- Rotating outer half of a direct-drive motor that steadies a drone's camera. Three per aircraft, 300 a year.
- Datum: the motor's mounting face, z along its axis.
- Magnet ring: 63.94 mm outside, z 5 to 15, bonded in.
- Stator and windings: 58 mm across, up to z 16.5. They need air.
- Hollow steel spindle: 10.04 mm, pressed in from z 22 to 26. Its 15 mm head, 1.5 mm thick, starts at z 26.3.
- Encoder: its ring, 15 mm across, sits on the spindle against the drum's inner floor at z 22, pushed by a 45 N spring. Its circuit board, 30 mm across, stands still and reaches z 21.4.
- Driven arm: bolts flat on at z 28, with M4 screws and a 4 mm dowel available on a 44 mm circle.
- Torque 0.4 N m, peak 0.6. In one position the drum hangs from the spindle's head and carries 170 N in a hard landing.
- Outdoors, in rain.

The drum must run true to its spindle, or the magnets' air gap varies. It is round throughout, so I turn it from 6061-T6, then mill the windows and make the bolt circle.

A 2 mm wall surrounds the magnets. The mouth starts 0.6 mm off the mounting face, a narrow gap that keeps out most spray. Toward the top the wall slopes in to a 52 mm boss, 6 mm thick at the bolts. Three M4 threads and one reamed dowel hole lie there; 0.6 N m at 22 mm radius is only 27 N.

The spindle's head sits in a counterbore, 0.2 mm below the arm's face. When the drum hangs, its weight rests on that head and not on a press fit 4 mm long. Eight curved windows in the sloping shoulder open just outside the windings and let their heat out. They also let rain in: together they open about 490 mm², nearly four times the gap at the mouth, so the drum does not keep the motor dry. What lies inside has to stand water, and I ask three things of the motor's designer: windings sealed with varnish; a coat on the encoder's board, at most 0.1 mm thick, which leaves 0.5 of the 0.6 mm between board and drum floor; and bearings with a rubber seal on each side, set in from their faces so that the spring clears it. Without all three the motor must not fly in rain.

The part in FreeCAD (millimetres):

```python
"""Gimbal drum."""

import math
import FreeCAD as App
import Part
from FreeCAD import Vector

PIN_SEAT = 3.98
DRUM_D, DRUM_H, DRUM_FLOOR, DRUM_CIRCLE, DRUM_WINDOW = 68, 28, 22, 44, (29, 4, 28)  # windows: radius, width before 0.4 is taken off, angle between the centres of the round ends
DRUM_OUT = [(33.5, 0.6), (DRUM_D / 2, 1.1), (DRUM_D / 2, 17.5), (27, 25), (26, 25), (26, DRUM_H - 0.4), (25.6, DRUM_H)]
DRUM_IN = [(32.3, 0.6), (32, 0.9), (32, 15), (31, 15), (31, 17.5), (26.5, DRUM_FLOOR), (5, DRUM_FLOOR), (5, 26), (5.3, 26.3), (7.8, 26.3), (7.8, DRUM_H)]
UP = Vector(0, 0, 1)


def ring(diameter, count, start=0):
    return [(diameter / 2 * math.cos(a), diameter / 2 * math.sin(a)) for a in (math.radians(start + k * 360 / count) for k in range(count))]


def turned(outside, inside):
    """Revolves a section; both contours are (r, z) with z rising."""
    points = [Vector(r, 0, z) for r, z in [*outside, *inside[::-1]]]
    section = Part.Face(Part.makePolygon(points + points[:1]))
    return section.revolve(Vector(0, 0, 0), UP, 360)


def drum_windows(z, height):
    r, width, angle = DRUM_WINDOW
    half = (width - 0.4) / 2
    a = math.radians(angle / 2)
    along = Vector(math.cos(a), math.sin(a), 0)
    across = Vector(-math.sin(a), math.cos(a), 0)

    # one window centred on +x
    outer, inner, tip = along * (r + half), along * (r - half), along * r + across * half
    outer_low, inner_low, tip_low = [Vector(p.x, -p.y, 0) for p in (outer, inner, tip)]
    edges = [
        Part.Arc(outer_low, Vector(r + half, 0, 0), outer).toShape(),
        Part.Arc(outer, tip, inner).toShape(),
        Part.Arc(inner, Vector(r - half, 0, 0), inner_low).toShape(),
        Part.Arc(inner_low, tip_low, outer_low).toShape(),
    ]
    window = Part.Face(Part.Wire(edges)).extrude(UP * height)
    window.translate(Vector(0, 0, z))
    return [window.rotated(Vector(0, 0, 0), UP, 45 * k + 22.5) for k in range(8)]


drum = turned(DRUM_OUT, DRUM_IN)
drum = drum.cut(drum_windows(16, DRUM_H))
for (x, y), d in zip(ring(DRUM_CIRCLE, 4), (4, 4, PIN_SEAT, 4)):  # three M4 and a dowel
    drum = drum.cut(Part.makeCylinder(d / 2, DRUM_H, Vector(x, y, DRUM_FLOOR), UP))

result = drum
Part.show(result)
```
